- Rising clamp that presses a customer's power wire up against a fixed copper bar. There are eight in each drive, so 160,000 a year.
- Datum: underside of the bar, at the middle of the clamp.
- Bar: 10 wide, 2 thick. An M5 x 12 screw stands on it and draws the clamp up; turned back against a guard, it pushes the clamp open.
- Wire: 6 to 25 mm² bare, or up to 16 mm² in a ferrule. It needs an opening 7 high.
- Shaft in the terminal block: 11.5 long along the wire and 15.7 wide at its narrowest, with its floor 10.5 below the bar.
- Wire mouth: at least 7.2 wide, from the bar down to a sill 7 below it. Behind the sill a slot, 5.5 to 9.1 in front of the middle, is open right through the block and the board.
- No wire may slip in beneath the clamp.
- Load: 2.4 N m on the screw, or 2.4/(0.2 x 0.005) = 2400 N.

A 2400 N clamp in a shaft under 16 wide calls for steel, and 160,000 a year for a strip die. The cage is stamped and bent from 2 mm DC01, drilled, tapped, case-hardened and zinc plated.

- **Inside:** 11.4 wide, to pass the 10 bar, and 9 high: 7 for the wire and 2 for the bar.
- **Outside:** 15.4 x 11, so it slides in the shaft and the shaft's walls stop it from turning with the screw.
- **Double roof:** the strip's two ends overlap on top, and the M5 thread runs through both. That gives 4 mm, or five turns at 0.8 pitch; one thickness would give two and a half.
- **Apron:** a tab 6.8 wide is bent down from the floor's front edge and reaches 7.5 below the floor's upper face. With the cage fully up, it still overlaps the sill by 0.5, so a wire can only enter above the floor. As the cage opens, the tab drops through the slot.

The part in build123d (millimetres):

```python
"""Terminal cage. A rising clamp. Its screw stands on the bar and draws it up, so that its floor presses the wire under the bar; turned back against the guard, the screw pushes it open."""

from build123d import *

SEAM = 0.5
SNUG = 0.05
FAR = 200
M5_TAP = (5, 0.8, 10, 11.3)
BAR_T = 2
CAGE_W = 11.4
CAGE_OPENING = 7
CAGE_L = 11
CAGE_T = 2
CAGE_R = 1
CAGE_APRON = (6.8, CAGE_OPENING + SEAM)
CUT = Mode.SUBTRACT


def pegs(places, diameter, zs, draft=0, mode=Mode.ADD):
    """Circles sketched at zs[0] and extruded to zs[1], narrowing by the draft."""
    with BuildSketch(Plane.XY.offset(zs[0])) as plan:
        with Locations(*places):
            Circle(diameter / 2)
    return extrude(plan.sketch, zs[1] - zs[0], taper=draft, mode=mode)


def holes(places, diameter, zs, draft=0):
    return pegs(places, diameter, zs, draft, CUT)


def bent_strip(corners, thick, radius, wide, plane=Plane.YZ):
    """A strip whose middle follows the corners in that plane, bent to that inside radius."""
    with BuildSketch(plane) as side:
        with BuildLine():
            FilletPolyline(*corners, radius=radius + thick / 2)
        trace(line_width=thick)
    return extrude(side.sketch, wide / 2, both=True)


def cage_corners():
    """The middle line of a cage's strip, from the free end of the inner roof to that of the outer one."""
    side, end, floor, roof = (CAGE_W + CAGE_T) / 2, CAGE_W / 2 - CAGE_R, -CAGE_T / 2, CAGE_OPENING + BAR_T + CAGE_T / 2
    return [(end, roof), (-side, roof), (-side, floor), (side, floor), (side, roof + CAGE_T + SNUG), (-end, roof + CAGE_T + SNUG)]


def apron_corners():
    """The middle line of the tab that is bent down from a cage's floor. It shuts the mouth as the cage rises, so that no wire goes in underneath."""
    front = -(CAGE_L + CAGE_T) / 2 - CAGE_R
    return [(front, -CAGE_APRON[1]), (front, -CAGE_T / 2), (0, -CAGE_T / 2)]


with BuildPart() as part:
    bent_strip(cage_corners(), CAGE_T, CAGE_R, CAGE_L)
    bent_strip(apron_corners(), CAGE_T, CAGE_R, CAGE_APRON[0], Plane.XZ)
    holes([(0, 0)], M5_TAP[0], (CAGE_OPENING, FAR))

result = part.part
```
